- The flat face that a yarn hardness tester sets on the package. Heights count from that face.
- A 10 mm ball works through its centre.
- A steel tube, 15.04 mm outside and 10.8 mm inside, enters from behind and ends at height 1.
- A removable ring surrounds it: 41.5 mm bore, with an inner rib of 39 mm bore lying between heights 4.6 and 6.5. The rib must stop at 6.5. The ring mustn't jam when pulled off crooked.
- Three ball plungers, 3 mm across and 7 mm long, hold the ring. They sit 120° apart at height 4.35, noses 19.35 mm from the axis.
- Behind, a 25 mm spring pushes with up to 11 N, and a 41 mm sleeve stops at height 7.3.
- The yarn pushes with 12.5 N and must not snag.
- Make 3,000 a year.

Nearly everything here is concentric, so I turn it from 6061 and drill the plunger holes afterwards. Anodising protects the face, with the fits masked.

The face is 37.1 mm across with a 0.3 mm broken edge. The side widens to 38.9 mm at height 5.2, so a crooked ring comes free instead of wedging. The short cylinder above centres the rib with 0.05 mm a side. A 41 mm shoulder, 0.8 mm thick, stops it at 6.5.

The tube presses into a 15 mm bore and rests on a 1 mm ledge, so the yarn's push goes straight into the tube's end. The press only has to resist the spring and the pull on the ring. The ledge's 10.8 mm hole passes the ball with 0.4 mm a side.

The plunger holes stop 12.35 mm from the axis, which leaves 4.85 mm of metal to the tube.

The part in FreeCAD (millimetres):

```python
"""Foot plate."""

import FreeCAD as App
import Part
from FreeCAD import Vector

EDGE = 0.3  # chamfer on turned edges
RING_BLANK_H = 11.5
HORN_OUT = 0.4  # how far the removable ring stands out past the face when it is put on turned over
RIB_BORE = 39
RIB_H = 1.9
SEAT_H = (RING_BLANK_H - HORN_OUT + RIB_H) / 2
PLATE_D, PLATE_H, LEDGE_H = RIB_BORE - 0.1, 7.3, 1
FACE_D, TAPER_H = 37.1, 5.2  # tapered, so that a tilted ring can't wedge
PLUNGERS = 3
PLUNGER_D = 3
PLUNGER_L = 7
PLUNGER_R = 19.35
PLUNGER_H = 4.35
BODY_D = 41
TUBE_D = 15
TUBE_BORE = 10.8


def turned(*corners):
    """A round piece from the corners of its half section: diameter, height and, if it has one, chamfer."""
    points = [Vector(c[0] / 2, 0, c[1]) for c in corners]
    section = []
    for i, (corner, point) in enumerate(zip(corners, points)):
        if len(corner) == 3:
            size = corner[2]
            before = points[i - 1] - point
            after = points[(i + 1) % len(points)] - point
            section.append(point + before * (size / before.Length))
            section.append(point + after * (size / after.Length))
        else:
            section.append(point)
    face = Part.Face(Part.makePolygon(section + section[:1]))
    return face.revolve(Vector(0, 0, 0), Vector(0, 0, 1), 360)


def radial(count, radius, z, angle):
    """Places round the axis, with their z pointing outward."""
    outward = App.Placement(Vector(radius, 0, z), App.Rotation(Vector(0, 1, 0), 90))
    return [App.Placement(Vector(0, 0, 0), App.Rotation(Vector(0, 0, 1), angle + k * 360 / count)) * outward
            for k in range(count)]


plate = turned((TUBE_BORE, 0, EDGE), (FACE_D, 0, EDGE), (PLATE_D, TAPER_H), (PLATE_D, SEAT_H), (BODY_D, SEAT_H), (BODY_D, PLATE_H),
               (TUBE_D, PLATE_H, EDGE), (TUBE_D, LEDGE_H), (TUBE_BORE, LEDGE_H))
bore = Part.makeCylinder(PLUNGER_D / 2, 2 * PLUNGER_L)
for place in radial(PLUNGERS, PLUNGER_R - PLUNGER_L, PLUNGER_H, 90):
    plate = plate.cut(bore.transformed(place.toMatrix()))

result = plate
Part.show(result)
```
